Rain and spray must be kept out of a deck bay whose flat lid, 1,110 × 836 mm, is drawn down by four hand-turned screws until metal feet hold it 5 mm above the frame. Taking the middle of the 1,010 × 794 mm opening as datum, the frame's side tubes have 4 mm corner radii at the opening, the 9 mm feet stand at (±260, 407) and (±530, 0), and the tips of M4 hinge screws may come through the lid at y −405, x ±285, ±385 and ±485. Design the seal for that gap; 12 are needed a year.

Hand-turned screws can't compress a hard seal around such a long edge, so I use soft closed-cell foam. It is 8 mm thick when free and is squeezed by 3 mm, or 37.5 %, when the lid's feet touch the frame.

It is laser cut as one closed frame, 1,050 × 836 mm outside, so there are no joints to leak. No cutting die is needed for 12 a year.

At the sides the strip begins 509 mm from the centre, where the tube's flat starts. It is 16 mm wide and ends 0.5 mm short of the side feet. At the ends it fills the lid's whole 21 mm overlap. The two front feet fall inside that strip and pass through 9 mm holes. Six 6.6 mm holes keep the foam clear of the hinge screws' tips.

CAD program (build123d, mm):

```python
"""Lid gasket."""

from functools import cache
from build123d import *

LUG = 8
CORNER = 4
TUBE = 50
WIDE = 100
CLEAR = {3: 3.4, 4: 4.5, 5: 5.5, 6: 6.6, 8: 9, 10: 11, 12: 13.5, 16: 17}
BEAM_Y = 535
BLOCK_GAP = 5
PLATE_HALF, LID_HALF, LID_GAP = 555, 418, 4
GASKET_FREE = 8
GASKET_W = 16
BAY_HALF_W = PLATE_HALF - TUBE
BLOCK_OFF = TUBE / 2 + LUG + BLOCK_GAP  # used only for the opening's half length, in the next line
BAY_HALF_L = BEAM_Y - BLOCK_OFF - WIDE
HINGE_X = 385
HINGE_PITCH = 100
HINGE_Y = -LID_HALF - LID_GAP / 2
HINGE_SCREW = 15
LATCHES = ((-260, 407), (260, 407), (-530, 0), (530, 0))
FERRULE_FOOT_D = 9
FOOTED = (Align.CENTER, Align.CENTER, Align.MIN)


def drill(d, spots, start, depth):
    """Holes straight down from the height start."""
    with Locations(*[(x, y, start - depth) for x, y in spots]):
        Cylinder(d / 2, depth, align=FOOTED, mode=Mode.SUBTRACT)


def slab(w, l, radius, z0, z1, mode=Mode.ADD, at=(0, 0)):
    with BuildSketch(Plane.XY.offset(z0)) as sketch:
        with Locations(at):
            RectangleRounded(w, l, radius)
    extrude(sketch.sketch, amount=z1 - z0, mode=mode)


def hinge_screws(side):
    return [(s * HINGE_X + k * HINGE_PITCH, HINGE_Y + side * HINGE_SCREW) for s in (-1, 1) for k in (-1, 0, 1)]


@cache
def make_lid_gasket():  # soft closed-cell sponge, drawn free; the lid squeezes it by 3, until its metal feet (FERRULE_FOOT_D) stand on the frame
    with BuildPart() as p:
        slab(2 * (BAY_HALF_W + CORNER + GASKET_W), 2 * LID_HALF, 3, 0, GASKET_FREE)
        slab(2 * (BAY_HALF_W + CORNER), 2 * BAY_HALF_L, 3, 0, GASKET_FREE, Mode.SUBTRACT)
        drill(FERRULE_FOOT_D, LATCHES[:2], GASKET_FREE, GASKET_FREE)
        drill(CLEAR[6], hinge_screws(1), GASKET_FREE, GASKET_FREE)  # clear of the screws' tips
    return p.part


result = make_lid_gasket()
```
